Background: the cutter head of a sewer robot hangs on swinging links. At the front end of each lower link, this part is the bearing between link and pivot pin.

Requirements:
- Pin: stainless, 11.94 mm in diameter, fixed in the head.
- Link: stainless, bore 14 mm, 9.5 mm long from the link's inner face. Beyond it a wider recess holds the pin's head.
- The gap between the link's inner face and the head's side is 2 mm. Link and head must not rub there.
- Load about 510 N across the pin, in any direction, with vibration from milling.
- Slow swings through 60 degrees.
- Wet sewage and grit, with no greasing in service.
- It must not work its way out, and must be replaceable with a hand press.
- 80 a year.

Stainless on stainless without grease would gall, so the bush is a plastic that runs wet. Acetal suits: 510 N over 12 × 9.5 mm is 4.5 MPa, at slow speed. It is quickly turned from bar, and 80 a year would not pay for a mould.

The body is 14.08 mm for the 14 mm bore, because acetal needs a harder press than metal to stay put. That press and some swelling in water close the bore, so it is turned to 12.1 mm, leaving it free on the 11.94 mm pin.

A 20 mm flange, 1.9 mm thick, fills the gap beside the head with 0.1 mm to spare and takes side rubbing. It also keeps the bush in: the link stops it one way and the head the other. A small chamfer leads the body into the link, and the bore is chamfered at the flange.

The part in CadQuery (millimetres):

```python
"""Link bush."""

import cadquery as cq

BUSH_PRESS, BUSH_CLOSES = 0.08, 0.1  # an acetal bush is pressed in harder, and its bore closes by that and by swelling
ARM_Y = 30  # half the width of the head
LOWER_Y = 32
LOWER_T = 12
LINK_PIN_D = 12

bore = LINK_PIN_D
seat = LINK_PIN_D + 2
length = LOWER_T - 2.5
flange = 20
thick = LOWER_Y - ARM_Y - 0.1

d = bore + BUSH_CLOSES
seat_r = (seat + BUSH_PRESS) / 2

bush = (
    cq.Workplane("XZ")
    .polyline([
        (d / 2, -length),
        (seat_r - 0.3, -length),
        (seat_r, -length + 0.3),
        (seat_r, 0),
        (flange / 2, 0),
        (flange / 2, thick),
        (d / 2 + 0.4, thick),
        (d / 2, thick - 0.4),
    ])
    .close()
    .revolve(360, (0, 0), (0, 1))
)

result = bush
```
